Hoses from a forestry crane end on a sloping steel shoulder 10 mm thick, where each must pass its oil on to a second hose that swings with the tool below. Four lines meet there, two of 1 inch with M33 x 2 ends and two of 1/2 inch with M22 x 1.5 ends (ISO 9974-1, sealing on faces of 49 and 33 mm), at 30 MPa and up to 300 l/min; all eight ends point down the slope and must be reached with a spanner, and two M10 threads 146 mm apart in the shoulder hold the whole. Sixty a year, in rain, mud and road salt.

Eight ports must face one way, so each line gets two ports, one above the other, joined by a drilled gallery behind them. All bores are straight, so the block is sawn from flat bar, 60 × 260 × 130, and drilled. Zinc keeps the sealing faces from rusting.

The rows are 66 apart and the lines 67 to 74, which leaves room for spanners of 41 and 27. The two mounting screws pass between large and small ports, with 14 of steel to the nearest thread.

The ports are bored 48 deep, which leaves 12 behind them: 0.75 × 30 × 15.5² / 12² = 38 MPa. The galleries enter from the outer face and are closed with M20 x 1.5 plugs. One gallery bore of 18.5 serves all four lines. In the pressure line that means 18.6 m/s over a short way; I accept the loss for a single drill and plug size.

CAD program (CadQuery, mm):

```python
"""Hose block. Each hose from the crane meets its line to the head through a plugged gallery."""

import cadquery as cq

CLEAR = {3: 3.4, 4: 4.5, 5: 5.5, 6: 6.6, 8: 9, 10: 11, 12: 13.5, 16: 17.5, 20: 22}
PORT_PITCH = {33: 2, 22: 1.5}
BLOCK = (60, 260, 130)  # along the slope, across, off the slope
PORT_ROWS = (38, 104)
PORT_DEEP = 20
PORT_FLOOR = 48
GALLERY_PLUG, GALLERY_PITCH, GALLERY_THREAD, GALLERY_X = 20, 1.5, 15.5, -6
GALLERY = GALLERY_PLUG - GALLERY_PITCH
PORTS = [(104, 22), (37, 33), (-37, 33), (-104, 22)]  # ISO 9974-1 ports, with room for a spanner between them: place, thread
SPOT_FACES, SPOT_DEEP = {33: 49, 22: 33}, 1  # the hose ends seal on them
BLOCK_SCREWS = [(0, -73), (0, 73)]

top = cq.Workplane("XY", origin=(0, 0, BLOCK[2]))
port_side = cq.Workplane("YZ", origin=(BLOCK[0] / 2, 0, 0))

block = (
    cq.Workplane("XY")
    .box(*BLOCK, centered=(True, True, False))
    .copyWorkplane(top)
    .pushPoints(BLOCK_SCREWS)
    .hole(CLEAR[10])
)
for y, d in PORTS:
    for size, deep in [(SPOT_FACES[d], SPOT_DEEP), (d, PORT_DEEP), (d - PORT_PITCH[d], PORT_FLOOR)]:
        block = (
            block.copyWorkplane(port_side)
            .pushPoints([(y, z) for z in PORT_ROWS])
            .circle(size / 2)
            .cutBlind(-deep)
        )
    block = (
        block.copyWorkplane(top)
        .pushPoints([(GALLERY_X, y)])
        .cboreHole(GALLERY, GALLERY_PLUG, GALLERY_THREAD, depth=BLOCK[2] - PORT_ROWS[0])
    )

result = block
```
